On a dividing head, a crank turns the spindle through a 40 : 1 worm. A spring plunger on the crank drops into holes in this plate to fix each step. Datum: the worm's axis and the hub face behind the plate.
- Circles of 15, 16, 17, 18, 19 and 20 equal holes. When the plunger is moved to another circle, it should find a hole without turning the crank.
- Hub: spigot 27.96 mm in diameter; three M4 threads on a 39 mm circle.
- Plunger: 2.95 mm pin, entering 3 mm, adjustable from 32.8 to 57.7 mm radius.
- Two flat arms with 60 mm rings turn on the front face, 6 mm from the hub face.
- The table is 79 mm below the axis at the closest.
- Side force on the pin: 50 N.
- Users swap plates by hand. 600 a year.

The plate needs flat faces, a true bore and 105 evenly spaced holes. It is a C45 disc, turned to 124 × 6 mm with a 28 mm bore, then drilled and engraved.

The six circles step outward by 4.5 mm, from a radius of 34 to 56.5. That fits the plunger's range and leaves 4 mm of rim outside the last holes. One hole of every circle lies on a common radius, so the plunger can change circles there.

Plain drilling is accurate enough. A hole 0.05 mm out of place at 34 mm radius is 0.08° at the crank, but the worm divides that by 40, to about 8 seconds of arc at the work.

The 3 mm holes are chamfered by 0.3 to lead the pin in. The three fixing holes are countersunk, so the screw heads lie below the face and the arms pass over them. Outer edges are chamfered for the hand.

A user can't tell 17 holes from 18 without counting them, so each circle has its number on the front face, 3 mm high, between the common row and the next hole, where at least 10 mm is free. A number takes up to 4.4 mm of that. The numbers are engraved 0.2 mm deep and deburred, so the arms still slide over them.

The model, in FreeCAD:

```python
"""Hole plate."""

from math import cos, radians, sin
import FreeCAD as App
import Part
from FreeCAD import Vector


def polar(r, angle):
    return r * cos(radians(angle)), r * sin(radians(angle))


def ring_of(count, circle, z, start=0):
    return [Vector(*polar(circle / 2, start + 360 * k / count), z) for k in range(count)]


SWING = 30
PLATE_D = 124
PLATE_T = 6
PLATE_BORE = 28
PLATE_PCD = 39
PLATE_A = (15, 16, 17, 18, 19, 20)
CIRCLES = [34 + 4.5 * k for k in range(6)]
INDEX_D = 3
CRANK_ANGLE = -72
SINK_D = 9.4
EDGE, FINE_EDGE = 0.5, 0.3  # chamfers on the edges that a hand meets
NUMBER_H, NUMBER_DEPTH, STROKE_W = 3, 0.2, 0.4
NUMBER_X = 4  # from the common row to the first digit
DIGIT_W, DIGIT_STEP = 1.4, 2.6
DIGITS = {  # the engraver's path, from (0, 0) at the lower left to (1, 2) at the upper right
    "0": [(0, 0), (0, 2), (1, 2), (1, 0), (0, 0)],
    "1": [(0.5, 0), (0.5, 2)],
    "2": [(0, 2), (1, 2), (1, 1), (0, 1), (0, 0), (1, 0)],
    "5": [(1, 2), (0, 2), (0, 1), (1, 1), (1, 0), (0, 0)],
    "6": [(1, 2), (0, 2), (0, 0), (1, 0), (1, 1), (0, 1)],
    "7": [(0, 2), (1, 2), (1, 0)],
    "8": [(0, 1), (0, 2), (1, 2), (1, 0), (0, 0), (0, 1), (1, 1)],
    "9": [(1, 1), (0, 1), (0, 2), (1, 2), (1, 0), (0, 0)],
}


def chamfered_hole(d, edge):
    """Cutter for a hole through the plate, with the centre of its mouth at the origin."""
    bottom = -PLATE_T - 1
    drill = Part.makeCylinder(d / 2, -edge - bottom, Vector(0, 0, bottom))
    sink = Part.makeCone(d / 2, d / 2 + edge, edge, Vector(0, 0, -edge))
    return drill.fuse(sink)


def number_strokes(count, r):
    """Cutters for a circle's number, beside its hole in the common row."""
    strokes = []
    for k, digit in enumerate(str(count)):
        path = [
            (NUMBER_X + k * DIGIT_STEP + x * DIGIT_W, r + (y - 1) * (NUMBER_H - STROKE_W) / 2)
            for x, y in DIGITS[digit]
        ]
        for (x1, y1), (x2, y2) in zip(path, path[1:]):
            corner = Vector(min(x1, x2) - STROKE_W / 2, min(y1, y2) - STROKE_W / 2, PLATE_T - NUMBER_DEPTH)
            stroke = Part.makeBox(abs(x2 - x1) + STROKE_W, abs(y2 - y1) + STROKE_W, 1, corner)
            # drawn with the common row along y, then turned to it
            stroke.rotate(Vector(0, 0, 0), Vector(0, 0, 1), CRANK_ANGLE - SWING - 90)
            strokes.append(stroke)
    return strokes


plate = Part.makeCylinder(PLATE_D / 2, PLATE_T)
plate = plate.cut(Part.makeCylinder(PLATE_BORE / 2, PLATE_T))

# every rim but the top of the bore
rims = [
    e for e in plate.Edges
    if isinstance(e.Curve, Part.Circle)
    and (e.Curve.Radius > PLATE_BORE / 2 + 1 or e.CenterOfMass.z < PLATE_T / 2)
]
plate = plate.makeChamfer(EDGE, rims)

index_hole = chamfered_hole(INDEX_D, FINE_EDGE)
screw_hole = chamfered_hole(4.5, (SINK_D - 4.5) / 2)

holes = []
for count, r in zip(PLATE_A, CIRCLES):
    for p in ring_of(count, 2 * r, PLATE_T, CRANK_ANGLE - SWING):
        holes.append(index_hole.translated(p))
for p in ring_of(3, PLATE_PCD, PLATE_T):
    holes.append(screw_hole.translated(p))

numbers = []
for count, r in zip(PLATE_A, CIRCLES):
    numbers += number_strokes(count, r)

result = plate.cut(holes + numbers)
Part.show(result)
```
